This is the bottom of a 400 litre spray tank, 300 a year. Zero is the inside of the tank's rear wall, on the centreline. The front wall's inside is at 946.2 mm and the side walls' insides are 896.2 mm apart; all four are 1.9 mm stainless sheet, welded to your part.

It lies on 30 mm wide cross tubes centred at 18, 198, 367, 645 and 928 mm. The liquid stands up to 0.46 m deep, and bumps double its weight. A sump trough, 80 mm wide inside, is welded on underneath, centred at 553 mm, and reaches from 110 mm right to 318 mm left. The tank must drain into it near the middle. Copper sprays, acids and cleaners stay in contact for years.

The chemicals and the welded walls both point to 304 stainless, and using the walls' 1.9 mm sheet keeps the seams even. It is a flat laser-cut rectangle, 946.2 × 896.2 mm, that fits between the four walls.

The widest free span between cross tubes is 253 mm. At 0.46 m of liquid, 4.5 kPa, a strip held at both tubes sees 0.0045 × 253² / (2 × 1.9²) = 40 MPa, or 80 MPa on a bump. So it needs no ribs or beads, which would also trap residue.

The opening to the sump is 70 mm long and 200 mm across the tank, with 10 mm corners so that no crack starts there. It is 5 mm narrower than the trough on each side, which leaves a lip over the trough's welds. The rest of the trough stays covered and leads the liquid to its outlet.

The model, in build123d:

```python
"""Tank floor. x runs forward, and x = 0 lies 213.1 mm ahead of the rear wall's inside; z = 0 is the underside."""

from build123d import *

SKIN = 1.9
TANK_HALF = 450
TANK_REAR = -215
TANK_FRONT = 735
SUMP_X = 340
SUMP_MOUTH = (70, 200)

with BuildPart() as floor:
    with BuildSketch():
        with Locations((TANK_REAR + SKIN, 0)):
            Rectangle(TANK_FRONT - TANK_REAR - 2 * SKIN, 2 * (TANK_HALF - SKIN), align=(Align.MIN, Align.CENTER))
        with Locations((SUMP_X, 0)):
            RectangleRounded(*SUMP_MOUTH, 10, mode=Mode.SUBTRACT)
    extrude(amount=SKIN)

result = floor.part
```
